- Carries the two steered wheels of a 470 kg warehouse machine; it stands still while they turn.
- Datum: the axle's middle, distances along it.
- Two upright steel cheeks, 8 mm thick, hold it. Their outer faces are at ±33 mm, and they can be cut to suit.
- Wheels 180 mm across are centred at ±135 mm. Each has two ball bearings 20 × 42 × 12 mm, reaching from 10 to 22 mm either side of the wheel's middle. The wheel's inner face is at 110 mm.
- Wheels must come off outward for service.
- Worst load: 4 kN at one wheel's middle, from any side, when it hits a floor sill.
- Indoors, dry concrete; 300 a year.

The bearings fix 20 mm at the wheels, but 20 mm can't run through to the cheeks: 4 kN × 102 mm on that section is 520 MPa. At 35 mm it is 97 MPa, well inside S235. At the step down to 20 mm the lever is only 22 mm, which gives 112 MPa, so the two sections are about equally loaded.

I start from 35 mm bright bar and leave the middle as it comes; only the ends are turned. Between 35 and 20 mm there is a 5 mm long shoulder of 25 mm. It reaches into the wheel and touches the bearing's inner ring alone, where a 35 mm shoulder would rub the outer one.

Each end stops level with the outer bearing, at 157 mm, and has an M8 thread 16 mm deep for a screw and washer that keep the wheel on. S235 welds readily to the cheeks.

The model, in build123d:

```python
"""Front axle."""

from build123d import *

UP = (0, 0, 1)
SIDES = (-1, 1)
CUT = Mode.SUBTRACT
PITCH = {3: 0.5, 4: 0.7, 5: 0.8, 6: 1.0, 8: 1.25, 10: 1.5, 12: 1.75}
FRONT_W = 50
FRONT_Y = 135
FRONT_AXLE_D, FRONT_SHOULDER = 35, 5  # the axle steps down to a short shoulder at each inner bearing


def at(x, y, z, way=UP, across=None):
    """A place whose z axis points along way."""
    return Location(Plane((x, y, z), x_dir=across or ((0, 1, 0) if abs(way[0]) > 0.5 and not way[1] else (1, 0, 0) if not way[0] else UP), z_dir=way))


def rod(d, length, *starts, way=UP, mode=Mode.ADD):
    with Locations(*(at(*start, way) for start in starts or [(0, 0, 0)])):
        Cylinder(d / 2, length, align=(Align.CENTER, Align.CENTER, Align.MIN), mode=mode)


def bore(d, length, *starts, way=UP):
    rod(d, length, *starts, way=way, mode=CUT)


def tapped(d, depth, *starts, way=UP):
    """A blind thread, with its tap drill three pitches deeper."""
    bore(d, depth, *starts, way=way)
    bore(round(d - PITCH[d] + 0.001, 1), depth + 3 * PITCH[d], *starts, way=way)


def profile(outside, inside=(), z=0, c=0.5):
    """Half section of a turned piece, both ends chamfered. Each list holds (diameter, z where it ends), from z upward."""
    def side(steps, way):
        points = [p for (d, top), low in zip(steps, [z, *(s[1] for s in steps)]) for p in ((d / 2, low), (d / 2, top))]
        (r0, z0), (r1, z1) = points[0], points[-1]
        return [(r0 - way * c, z0), (r0, z0 + c), *points[1:-1], (r1, z1 - c), (r1 - way * c, z1)] if c else points
    points = side(outside, 1) + (side(inside, -1)[::-1] if inside else [(0, outside[-1][1]), (0, z)])
    return Face(Wire.make_polygon([(r, 0, h) for r, h in points]))


end = FRONT_Y + FRONT_W / 2 - 3
seat = end - FRONT_W + 6
with BuildPart() as axle:
    revolve(profile([(20, -seat), (25, FRONT_SHOULDER - seat), (FRONT_AXLE_D, seat - FRONT_SHOULDER), (25, seat), (20, end)], z=-end), Axis.Z)
    for s in SIDES:
        tapped(8, 16, (0, 0, s * end), way=(0, 0, -s))

result = axle.part
```
